In the middle of a three-stage toy gearbox one part collects the motion of three planets and drives the next three.

Datum: the gearbox axis, with z = 0 at the underside of the output carrier above.
- The planets above have 12 teeth, module 0.5, and run on a 7.5 mm radius in a fixed 42-tooth ring, from z = -0.2 to -3.2. This part drives them from the centre.
- The planets below are the same, with 2.2 mm bores, from z = -4.9 to -7.9. They carry this part round. The next carrier's plate starts at z = -8.1, and its gear stands up between these planets to z = -4.9.
- A 2 mm pin hangs from the output carrier down to z = -4.5 and can centre this part.
- The rings' tooth tips leave a 20.3 mm opening.
- Torque at stall: up to 37.5 N mm.
- All planets are acetal, and greased.
- It is dropped in blind from below; 20,000 a year.

The sun that fits inside the upper planets has 42 - 2 x 12 = 18 teeth. Moulding it in one piece with the planet carrier saves a joint in a space where none would fit. PA6 is tough and wears well against acetal.

Between the two sets of planets there is 1.7 mm. A plate 1.3 mm thick leaves 0.2 mm on each side. At 19.2 mm across it clears the rings by over 0.5 mm.

Three 2 mm pins under the plate, at 7.5 mm radius, carry the lower planets. At stall each takes 37.5 / (3 x 7.5) = 1.7 N, and its root sees 1.7 x 1.7 / 0.785 = 3.7 MPa. A steel pin would be wasted here. The pins end level with the planets, clear of the next carrier.

A 2.2 mm bore runs on the output carrier's pin and keeps the part centred. The sun's teeth are chamfered at the top and the pins at their tips, because both enter their gears unseen.

CAD program (CadQuery, mm):

```python
"""Second carrier. Here z = 0 is the top of its plate, 3.4 below the underside of the output carrier; the sun points up, as fitted."""

import math
import cadquery as cq

DRAFT = 0.6
PLAY = 0.2
MODULE, RING_TEETH = 0.5, 42
SLOW_SUN = 18
PLANET_W = 3
CARRIER_T = 1.3
CARRIER_D = 19.2
PLANET_PIN = 2
STAGE = PLANET_W + CARRIER_T + 2 * PLAY
TOOTH_LEAD = 0.5


def turned(*outline):
    """A solid of revolution about z, from its (r, z) outline."""
    return cq.Workplane("XZ").polyline(outline).close().revolve(360, (0, 0, 0), (0, 1, 0))


def post(diameter, z0, z1, draft=DRAFT):
    """A round boss that narrows by the draft from z0 toward z1."""
    return turned((0, z0), (diameter / 2, z0), (diameter / 2 - abs(z1 - z0) * math.tan(math.radians(draft)), z1), (0, z1))


def polar(r, angle):
    return r * math.cos(math.radians(angle)), r * math.sin(math.radians(angle))


def gear_outline(teeth, module, backlash, addendum, dedendum):
    """Involute teeth of 20 degrees, each flank one arc, with a tooth on +x."""
    pitch, pressure = module * teeth / 2, math.radians(20)
    base = pitch * math.cos(pressure)
    radii = pitch - dedendum * module, pitch, pitch + addendum * module

    def half_angle(r):
        roll = math.acos(min(base / r, 1))
        return math.degrees((math.pi * module / 2 - backlash) / (2 * pitch) + math.tan(pressure) - pressure - math.tan(roll) + roll)

    outline = cq.Workplane("XY")
    for k in range(teeth):
        at = 360 * k / teeth
        rising, falling = [polar(r, at - half_angle(r)) for r in radii], [polar(r, at + half_angle(r)) for r in radii[::-1]]
        outline = outline.lineTo(*rising[0]) if k else outline.moveTo(*rising[0])
        outline = outline.threePointArc(*rising[1:]).lineTo(*falling[0]).threePointArc(*falling[1:])
    return outline.close()


def fine_teeth(teeth):
    return gear_outline(teeth, MODULE, 0.08, 0.8, 1.15)


def tooth_ends(teeth, z, way):
    """What is taken off the teeth at their face z, which looks this way, so that they slide into mesh."""
    pitch = MODULE * teeth / 2
    return turned((pitch - MODULE, z), (pitch + MODULE, z), (pitch + MODULE, z - way * TOOTH_LEAD))


def orbit(sun):
    return MODULE * (RING_TEETH + sun) / 4


def carrier_plate(sun):
    """A plate below z = 0 with three pins for the planets that run round this sun."""
    pins = (
        cq.Workplane("XY", origin=(0, 0, -CARRIER_T))
        .polarArray(orbit(sun), 0, 360, 3)
        .circle(PLANET_PIN / 2)
        .extrude(-PLANET_W - PLAY)
    )
    return post(CARRIER_D, 0, -CARRIER_T).union(pins).faces("<Z").edges().chamfer(0.3)


sun = SLOW_SUN

carrier = (
    carrier_plate(sun)
    .union(fine_teeth(SLOW_SUN).extrude(PLANET_W + PLAY))
    .cut(tooth_ends(SLOW_SUN, PLANET_W + PLAY, 1))
    .cut(cq.Workplane("XY").circle((PLANET_PIN + PLAY) / 2).extrude(STAGE, both=True))
    .cut(post(5, PLANET_W + PLAY, PLANET_W - 0.6))
)

result = carrier
```
